The outer skin of a charging dock comes in two formed ABS halves that meet in a level seam. Design the piece that guides the upper half down onto the lower one and keeps it from shifting sideways. The rims carry the weight.

Heights are from the underside of the lower half, distances from the dock's middle. The lower half's inside face leans outward by 29 degrees from upright and reaches 299.1 mm at the seam, 64 mm up. The upper half's inside face starts there at 299.4 mm and leans inward by 13.3 degrees.

There are two places on each of the four straight sides. Above the seam, other parts leave a notch 44 mm wide at each, whose top is 73.5 mm up. The dock stands indoors, in dust and some damp. We need 800 a year.

The piece has to sit firmly on one leaning face and guide another that leans the other way. So it is a short strip with a knee at the seam, 30 mm wide and 25 mm high.

The lower 16 mm follows the lower skin exactly and is bonded to it, over about 550 mm2. The upper 9 mm leans in by the same 13.3 degrees as the upper skin and stands 0.3 mm clear of it. Its top edge is 2.1 mm further in than the knee, so the skin finds its way down without a separate chamfer.

It is sintered in PA12, which gives both angles without a tool. The thickness is 3.4 mm measured level, about that of the skins. At 30 mm it leaves 7 mm a side in the notch, and at 73 mm up it ends 0.5 mm under the notch's top.

The model, in CadQuery:

```python
"""Tongue. Bonded inside the plinth's rim; its top leans in with the shell, and leads it down."""

import math
import cadquery as cq

WALL = 3  # of both formed skins
PLINTH_HALF = 267
TONGUE_W = 30
TONGUE_T = 3.4
TONGUE_Z = (48, 73)
CREASE_Z = 64
CREASE_HALF = 302.5
SHELL_LEAN = 13.3
SHELL_SLOPE, PLINTH_SLOPE = math.tan(math.radians(SHELL_LEAN)), (CREASE_HALF - PLINTH_HALF) / CREASE_Z

knee = CREASE_HALF - WALL * math.hypot(1, PLINTH_SLOPE)
back = [
    (knee - (CREASE_Z - TONGUE_Z[0]) * PLINTH_SLOPE, TONGUE_Z[0]),
    (knee, CREASE_Z),
    (knee - (TONGUE_Z[1] - CREASE_Z) * SHELL_SLOPE, TONGUE_Z[1]),
]
tongue = (
    cq.Workplane("YZ")
    .polyline(back + [(y - TONGUE_T, z) for y, z in back[::-1]])
    .close()
    .extrude(TONGUE_W / 2, both=True)
)

result = tongue
```
